Our large 3D printer has an unheated bed. A brim 5 mm thick is printed round each piece and then held down at four places, so that the piece can't lift or shift during a print of several days.

- The bed is an 8 mm aluminium plate with a grid of M6 threads.
- The brim's edge may lie anywhere from 10 to 65 mm from the nearest thread. At least 10 mm of the brim should be gripped.
- Hold-down force on the brim: 200 N at each place, an estimate still to be tested.
- Printing goes on with the clamps in place. The guard round the nozzle then passes 24 mm above the bed, and everything, screws included, must stay below that.
- Operators fit and release them by hand for every print, at 15 to 30 °C.
- We build 40 machines a year, so 160 clamps.

One M6 screw presses a bar that stands on the bed at one end and on the brim at the other. The heel is 5 mm deep, the brim's own thickness, so the bar lies level and its toe presses flat.

The bar is 100 x 20 mm, sawn from bright S235 flat and milled underneath to leave the heel. A 6.6 mm slot lets the toe reach 20 to 75 mm from the screw. That covers every brim edge from 10 to 65 mm with 10 mm of grip.

Above the brim the bar is 10 mm thick. The top is 15 mm above the bed, and a cap screw's head ends at 21 mm, so the nozzle's guard passes over it. The bed's designer is asked for screws M6 x 25 instead of M6 x 20, which would reach only 5 mm into the plate; the longer ones use all 8 mm of its thread and end 2 mm below it. Zinc plating protects the clamp from rust.

The thickness follows from how hard the screw is tightened. At full reach the toe presses about 70 mm from the screw and the heel stands only 20 mm behind it, so 200 N on the brim takes 200 N x 90 mm / 20 mm = 900 N in the screw, or about 1.1 N m. A bar of 6 mm would bear just that: the slot leaves 13.4 mm of width, and 200 N x 70 mm / 80 mm³ = 175 MPa, under the steel's 235 MPa. But a hand on a hex key easily gives 5 N m, which is some 4 kN in the screw and over 900 N on the toe, and such a bar bends for good. Even one of 10 mm would, at some 400 MPa with the screw midway between toe and heel.

So the screws are tightened with a torque screwdriver set to 1.5 N m, never with a plain hex key. That gives about 1250 N in the screw and 280 N on the brim at full reach. The bar is then bent most with the screw midway: 1250 N x 45 mm x 45 mm / 90 mm / 223 mm³ = 126 MPa. At 6 mm it would be some 350 MPa, too much even with the torque screwdriver.

The part in FreeCAD (millimetres):

```python
"""Part clamp."""

import FreeCAD as App
import Part
from FreeCAD import Vector

CLEAR = {3: 3.4, 4: 4.5, 5: 5.5, 6: 6.6, 8: 9}
CLAMP_TOE, CLAMP_HEEL, CLAMP_FOOT, CLAMP_W, CLAMP_T, CLAMP_SLOT = 40, 60, 10, 20, 10, (-20, 35)  # thick enough for a screw tightened to 1.5 N m
BRIM = (260, 200, 5)


def block(xs, ys, zs):
    return Part.makeBox(xs[1] - xs[0], ys[1] - ys[0], zs[1] - zs[0], Vector(xs[0], ys[0], zs[0]))


def about(size, middle=0):
    return middle - size / 2, middle + size / 2


def slot(xs, width, height):
    r = width / 2
    a, b = Vector(xs[0], -r, 0), Vector(xs[1], -r, 0)
    c, d = Vector(xs[1], r, 0), Vector(xs[0], r, 0)
    outline = Part.Wire([
        Part.LineSegment(a, b).toShape(),
        Part.Arc(b, Vector(xs[1] + r, 0, 0), c).toShape(),
        Part.LineSegment(c, d).toShape(),
        Part.Arc(d, Vector(xs[0] - r, 0, 0), a).toShape(),
    ])
    return Part.Face(outline).extrude(Vector(0, 0, height))


top = BRIM[2] + CLAMP_T
clamp = block((-CLAMP_TOE, CLAMP_HEEL), about(CLAMP_W), (BRIM[2], top))
clamp = clamp.fuse(block((CLAMP_HEEL - CLAMP_FOOT, CLAMP_HEEL), about(CLAMP_W), (0, top)))
clamp = clamp.cut(slot(CLAMP_SLOT, CLEAR[6], top)).removeSplitter()

result = clamp
Part.show(result)
```
